Our cleaning robot must see a stair edge before it drives over it. This part holds an infrared distance sensor behind the outer shell and points it at the floor.

Datum: centre of the opening, on the shell's outer face; x down the wall, z outward, y completing a right-handed set. The shell is 3 mm ABS. The opening is 34.2 mm in x by 30.2 mm in y, with 4.1 mm corners.

The beam must leave along (0.63, -0.29, 0.72), that is 44 degrees off the wall's normal, and cross the outer face near (3, -2). The sensor is a 20 × 20 × 16 mm box with 2 mm corners that looks through the middle 15 × 15 mm of its front. It goes in from inside, and its leads leave at one side, near its back.

Splashes and light knocks from outside; nothing else loads it. Two per robot, 600 a year: one at the front left, in a wall that leans back 9 degrees, and one at the rear left, in an upright wall. The right side takes mirror images.

The difficulty is the skewed angle. A moulded part would need a slanted core, while a printer makes it as easily as a straight one. 600 a year is still few enough to print, in black ABS, which bonds well to the ABS shell.

A 34 × 30 mm plug fills the opening flush with the outer face. Behind it a flange, 44 × 40 × 3 mm, lies against the shell's inside. It gives 5 mm of glue face all round and stops the part from being pushed out as the sensor is fitted.

From the flange a sleeve leans back along the beam. Its pocket is 20.2 mm square, 0.1 mm clear on each side. The pocket ends in a shoulder round a 15 mm window, so the sensor finds its depth and angle by being pushed home. Glue round its sides holds it there and keeps splashes out. The shoulder's middle lies 12 mm behind the outer face along the beam. As the shoulder slants, the window's upper edge lies only 3.4 mm behind that face, which still keeps the lens out of reach of light knocks.

It is printed on its outer face. The flange's rim needs a low support; the sleeve, which leans 44 degrees, needs little.

The part in build123d (millimetres):

```python
"""Left cliff holder. It fills its window from inside, up to its flange, and aims the sensor at the floor."""

import math
from build123d import *

WALL = 3  # all formed shells
BOND = 0.1
CLIFF_WINDOW = (34, 30)
CLIFF, CLIFF_SUNK, CLIFF_TILT, CLIFF_TURN = (20, 20), 12, 44, 25  # sensor's front, its depth along the beam, the beam's angle off the wall's normal and its turn about that normal; the beam falls 31 degrees from the front wall, which leans back 9, and 39 from the upright rear one
CUT = Mode.SUBTRACT
REAR = (0, 1, 0)


def sin(angle):
    return math.sin(math.radians(angle))


def cos(angle):
    return math.cos(math.radians(angle))


def aim(at, way, across=None):
    return Location(Plane(at, x_dir=across, z_dir=way))


def oblong(plane, size, radius=None, at=((0, 0),)):
    """Rectangles with round corners, or with round ends if no radius is given."""
    with BuildSketch(plane) as sketch:
        with Locations(*at):
            if radius:
                RectangleRounded(*size, radius)
            else:
                SlotOverall(max(size), min(size), rotation=90 * (size[1] > size[0]))
    return sketch.sketch


CLIFF_SEAT = Pos(3, -2) * Rot(0, 0, -CLIFF_TURN) * aim((0, 0, 0), (sin(CLIFF_TILT), 0, cos(CLIFF_TILT)), REAR) * Pos(0, 0, -CLIFF_SUNK)

seat, inside = Plane(CLIFF_SEAT), Plane.XY.offset(-WALL - BOND)
with BuildPart() as holder:
    extrude(oblong(seat.offset(-6), [size + 6 for size in CLIFF], 3), 30)
    split(bisect_by=inside, keep=Keep.BOTTOM)
    extrude(oblong(inside, [size + 10 for size in CLIFF_WINDOW], 5), -3)
    extrude(oblong(inside, CLIFF_WINDOW, 4), WALL + BOND)
    extrude(oblong(seat, [size + 2 * BOND for size in CLIFF], 2), -20, mode=CUT)
    extrude(oblong(seat, [size - 5 for size in CLIFF], 2), 30, mode=CUT)

result = holder.part
```
